- Holds the upright end of a tubular landing leg under a drone's frame, so that a bent leg can be changed with hand tools.
- Datum: underside of the frame beam, on the leg's vertical axis.
- Above: 4.5 mm of beam and plate with four 4.5 mm holes on a 34 mm circle. M4 × 12 screws come down from above.
- The beam is a channel with its lips pointing down, 47 mm apart inside.
- Leg: 20 mm tube with a 4.5 mm cross hole 32 mm below the datum. An M4 × 30 bolt and lock nut go through it.
- Load: 383 N upward in a hard landing, with 30 N m of bending.
- Rain, mud and rinsing.
- 800 a year.

Screws arrive from above and the leg from below, so I want a flange with threads and a deep bore in one piece. Turning it from 6061 bar keeps bore and flange square. The mill then adds the threads and the cross hole.

The flange is 42 mm across, which fits between the beam's lips, and 7 mm thick. The screws have 7.5 mm left after the plates, so they use its full thickness. The barrel is 26 mm outside with a 20.15 mm bore, 43 mm deep, under a 3 mm floor. That depth lets the bore's walls take the bending, and the bolt only has to keep the leg in.

At the flange the barrel's section modulus is 1,103 mm³, so 30 N m gives 27 MPa. The cross hole has flat spot faces 24 mm apart, which seat the bolt's head and the nut and leave 6 mm of the bolt for it. The bore's mouth is chamfered for easy entry.

The part in FreeCAD (millimetres):

```python
"""Leg socket."""

import math
import FreeCAD as App
import Part
from FreeCAD import Vector

CLEAR = {2.5: 2.9, 3: 3.4, 4: 4.5, 5: 5.5, 6: 6.6}  # clearance holes
LEAD_IN = 0.5
DRAIN_D = 3
LEG_D = 20
SOCKET_FLANGE_D, SOCKET_FLANGE_T, SOCKET_BARREL_D, SOCKET_H, SOCKET_FLOOR, SOCKET_PCD = 42, 7, 26, 46, 3, 34
LEG_BOLT_DROP, LEG_BOLT_GRIP, LEG_PLAY, SPOT_FACE_D = 32, 24, 0.15, 10


def polar(radius, degrees):
    return radius * math.cos(math.radians(degrees)), radius * math.sin(math.radians(degrees))


def ring_of(pcd, count=4, start=45):
    return [polar(pcd / 2, start + 360 * k / count) for k in range(count)]


def turned(points):
    """A solid of revolution from (diameter, place along the axis) corners."""
    corners = [Vector(d / 2, 0, z) for d, z in points]
    profile = Part.Face(Part.makePolygon(corners + corners[:1]))
    solid = profile.revolve(Vector(0, 0, 0), Vector(0, 0, 1), 360)
    return Part.makeSolid(solid.Shells[0])


bore = LEG_D + LEG_PLAY
socket = turned([(DRAIN_D * 2, 0), (SOCKET_FLANGE_D - 2 * LEAD_IN, 0), (SOCKET_FLANGE_D, -LEAD_IN), (SOCKET_FLANGE_D, -SOCKET_FLANGE_T), (SOCKET_BARREL_D, -SOCKET_FLANGE_T),
                 (SOCKET_BARREL_D, LEAD_IN - SOCKET_H), (SOCKET_BARREL_D - 2 * LEAD_IN, -SOCKET_H), (bore + 2 * LEAD_IN, -SOCKET_H), (bore, LEAD_IN - SOCKET_H),
                 (bore, -SOCKET_FLOOR), (DRAIN_D * 2, -SOCKET_FLOOR)])
socket = socket.cut([Part.makeCylinder(4 / 2, SOCKET_FLANGE_T + 2, Vector(x, y, -SOCKET_FLANGE_T - 1))  # M4
                     for x, y in ring_of(SOCKET_PCD)])
socket = socket.cut(Part.makeCylinder(CLEAR[4] / 2, 2 * SOCKET_BARREL_D,
                                      Vector(-SOCKET_BARREL_D, 0, -LEG_BOLT_DROP), Vector(1, 0, 0)))
socket = socket.cut([Part.makeCylinder(SPOT_FACE_D / 2, 5, Vector(end * LEG_BOLT_GRIP / 2, 0, -LEG_BOLT_DROP), Vector(end, 0, 0))
                     for end in (-1, 1)])

result = socket.removeSplitter()
Part.show(result)
```
